Design the right-hand side member of a centrifuge's lid. Measure sideways from the lid's centre plane, forward and up from the hinge line.

- Hinge: an 8 mm rod through a fixed ear whose outer face is at 118.5 mm. A 7 mm screw head on the ear, 10.5 mm forward, must stop the lid at 90 degrees and take 780 N.
- Latch: a 3 mm hook, 122.3 to 125.3 mm sideways, rises through the rail 260 to 283 mm forward. It then pulls down at -17.5 mm, over 285 to 291 mm forward, with 113 N.
- A cross plate's edge meets the rail at 119 mm sideways, -14 mm up, 20 to 284 mm forward.
- Cover bosses for 4.2 mm tapping screws stand 130 mm sideways, 22 and 226 mm forward.
- The cover's ceiling falls from +8.9 mm at the rear to -4.5 mm at 318 mm forward. Its inside front corner has a 24.5 mm radius, centred 128 mm sideways, 298 mm forward.
- Hands grip the lower edge. 4,000 a year.

An angle section suits this member: an upright for hinge, stop and cross plate, and a floor for latch and cover. It is 1.5 mm stainless 304, laser cut and bent once.

The upright is 27 mm high at the rear, where it surrounds the hinge. It falls to 12 mm at the front, below the sloping cover. An 8.3 mm hole takes the rod. Around it a 7.4 mm wide curved slot rides over the screw head, and its end stops the lid at 90 degrees. Behind that end 5.5 mm of metal remains, so 780 N shears it with 780 / (2 x 5.5 x 1.5) = 47 MPa.

The hook enters through a 10 x 42 mm window in the floor and catches on the metal in front of it. The window leaves 3.7 mm beside the hook on the outer side.

The floor is 25 mm wide. Its front corner is cut off by 11 x 7 mm, since a square one would hit the cover's rounded corner. The lower outer edges have a 0.4 mm chamfer for the hand.

The model, in FreeCAD:

```python
"""Right rail, drawn with the lid shut.

X runs sideways from the lid's centre plane, Y rearward and Z up. The hinge line lies at y = 142, z = 240.
"""

import math

import FreeCAD as App
import Part
from FreeCAD import Vector

HINGE = Vector(0, 142, 240)
LID_Z = 221
LID_FRONT = -186
RAIL_X, RAIL_W, RAIL_T, RAIL_FRONT, RAIL_BACK = 119, 25, 1.5, LID_FRONT + 10, 151
RAIL_EDGE = [(RAIL_X, RAIL_FRONT), (RAIL_X + 14, RAIL_FRONT), (RAIL_X + RAIL_W, RAIL_FRONT + 7), (RAIL_X + RAIL_W, RAIL_BACK), (RAIL_X, RAIL_BACK)]
RAIL_CHAMFER = 0.4  # where the hand holds the lid
RAIL_SCREWS = [(x, y) for x in (-130, 130) for y in (-84, 120)]
ROD_D = 8
STOP_R = 10.5
SHAFT_Y = -143
CATCH_L = 42
X, Y, Z = Vector(1, 0, 0), Vector(0, 1, 0), Vector(0, 0, 1)


def prism(points, along):
    return Part.Face(Part.makePolygon(points + points[:1])).extrude(along)


def arc(start, middle, end):
    return Part.Arc(start, middle, end).toShape()


def angle_section(u, v, leg_u, leg_v, t):
    """A bent angle with its outer corner at (u, v) and an inside radius of t."""
    def point(x, z):
        return Vector(x, RAIL_BACK, z)

    a, b = u + t, v + t
    cu, cv = u + 2 * t, v + 2 * t  # centre of the bend
    k = t * math.sqrt(0.5)
    outer = arc(point(u, cv), point(cu - 2 * k, cv - 2 * k), point(cu, v))
    flat = Part.makePolygon([point(cu, v), point(u + leg_u, v), point(u + leg_u, b), point(cu, b)])
    inner = arc(point(cu, b), point(cu - k, cv - k), point(a, cv))
    upright = Part.makePolygon([point(a, cv), point(a, v + leg_v), point(u, v + leg_v), point(u, cv)])
    return Part.Face(Part.Wire([outer] + flat.Edges + [inner] + upright.Edges))


def arc_slot(centre, radius, start, end, width):
    """A round-ended slot along an arc about X, with angles from Y towards Z."""
    def polar(r, angle):
        return Vector(0, r * math.cos(math.radians(angle)), r * math.sin(math.radians(angle)))

    w = width / 2
    middle = (start + end) / 2
    outer = [centre + polar(radius + w, angle) for angle in (start, middle, end)]
    inner = [centre + polar(radius - w, angle) for angle in (end, middle, start)]
    end_tip = centre + polar(radius, end) + polar(w, end + 90)
    start_tip = centre + polar(radius, start) + polar(w, start - 90)
    return Part.Face(Part.Wire([
        arc(*outer),
        arc(outer[2], end_tip, inner[0]),
        arc(*inner),
        arc(inner[2], start_tip, outer[0]),
    ]))


def bent_rail():
    rail = angle_section(RAIL_X, LID_Z, RAIL_W, 27, RAIL_T).extrude(Y * (RAIL_FRONT - RAIL_BACK))
    slope = [(-190, 232), (95, 248), (95, 260), (-190, 260)]
    cuts = [prism([Vector(RAIL_X, y, z) for y, z in slope], X * RAIL_T)]
    cuts.append(Part.makeBox(10, CATCH_L, 4, Vector(RAIL_X, SHAFT_Y, LID_Z)))  # latch window
    for x, y in RAIL_SCREWS[2:]:
        cuts.append(Part.makeCylinder(4.5 / 2, RAIL_T, Vector(x, y, LID_Z)))
    # pivot and stop slot
    pivot = HINGE + X * RAIL_X
    cuts.append(Part.makeCylinder(ROD_D / 2 + 0.15, RAIL_T, pivot, X))
    cuts.append(arc_slot(pivot, STOP_R, 172, 268.9, 7.4).extrude(X * RAIL_T))
    for tool in cuts:
        rail = rail.cut(tool)
    return rail


rail = prism([Vector(x, y, LID_Z) for x, y in RAIL_EDGE], Z * 30)
rail = rail.makeChamfer(RAIL_CHAMFER, [e for e in rail.Edges if e.BoundBox.ZMax < LID_Z + 0.01])
rail = rail.common(bent_rail()).removeSplitter()

result = rail
Part.show(result)
```
